- Purpose: a spacer between a suction cup's metal insert and the robot's flat holder. The cup turns on a screw through it while slack, and is clamped in work.
- Datum: the insert's top face, z = 0. It is flat outside a 13.2 mm port mouth.
- Round it: a recess in soft polyurethane, 14.3 mm across and 3 mm deep. The joint must grip and hold vacuum without sealant.
- Through it, from below: a screw with a 10.94 mm journal that ends flat at z = 1.95. An O-ring of 1 mm cord sits on a 9.4 mm groove floor between z = 0.15 and 1.45, and wants a fifth of squeeze.
- On the journal's end: an O-ring of 1.78 mm cord, 11.5 mm across outside. The holder should squeeze it by about a quarter, and it must not slip through when the screw is slack.
- Clamp force: 1.9 kN.
- Quantity: 5,000 a year.

Every working face is round and shares one axis, so this is a plain ring turned from 6061-T6 bar.

The height follows from the upper O-ring: 1.95 + 1.35 = 3.3 mm squeezes its 1.78 mm cord by 24%. It also puts the top 0.3 mm above the soft recess, so the holder clamps metal. The ring's seat is 12.2 mm wide, which leaves it room to spread, and its floor is level with the journal's end. The bore below is 11 mm: a running fit on the journal, a fifth of squeeze on the small ring, and too narrow for the upper ring to pass.

The collar is 14.7 mm across, 0.4 larger than the recess, so it grips and seals. It tapers to a 14.3 mm foot for easy entry. The foot bears on 24 mm² of the insert, at about 80 MPa. A lead-in at the bottom of the bore saves the small ring from being cut.

The part in CadQuery (millimetres):

```python
"""Sleeve."""

import cadquery as cq

RECESS_D = 14.3
COLLAR_D, COLLAR_HEIGHT, COLLAR_CHAMFER = 14.7, 3.3, 0.3
COLLAR_LEAD_IN = 0.7  # from a foot as wide as the recess, which bears on 24 mm2 of the insert
SEAT_D = 12.2
SEAT_DEPTH = 1.35  # the holder's face squeezes the face ring by 24% and fills the seat to 80%
SLEEVE_BORE = 11
LEAD_IN, LEAD_IN_LENGTH = 0.25, 0.45  # 30 degrees, at the bottom of the bore, for the small ring
EDGE, ROOT_R = 0.1, 0.2  # broken edges and inside corners of the turned pieces
SEAT_Z = COLLAR_HEIGHT - SEAT_DEPTH  # from the sleeve's foot

# The foot that seats on the insert, the collar, and the seat of the face ring
sleeve = (
    cq.Workplane("XZ")
    .moveTo(SLEEVE_BORE / 2 + LEAD_IN, 0)
    .lineTo(RECESS_D / 2, 0)
    .lineTo(COLLAR_D / 2, COLLAR_LEAD_IN)
    .lineTo(COLLAR_D / 2, COLLAR_HEIGHT - COLLAR_CHAMFER)
    .line(-COLLAR_CHAMFER, COLLAR_CHAMFER)
    .lineTo(SEAT_D / 2 + EDGE, COLLAR_HEIGHT)
    .line(-EDGE, -EDGE)
    .lineTo(SEAT_D / 2, SEAT_Z + ROOT_R)
    .tangentArcPoint((-ROOT_R, -ROOT_R), relative=True)
    .lineTo(SLEEVE_BORE / 2 + EDGE, SEAT_Z)
    .line(-EDGE, -EDGE)
    .lineTo(SLEEVE_BORE / 2, LEAD_IN_LENGTH)
    .close()
    .revolve(360, (0, 0, 0), (0, 1, 0))
)

result = sleeve
```
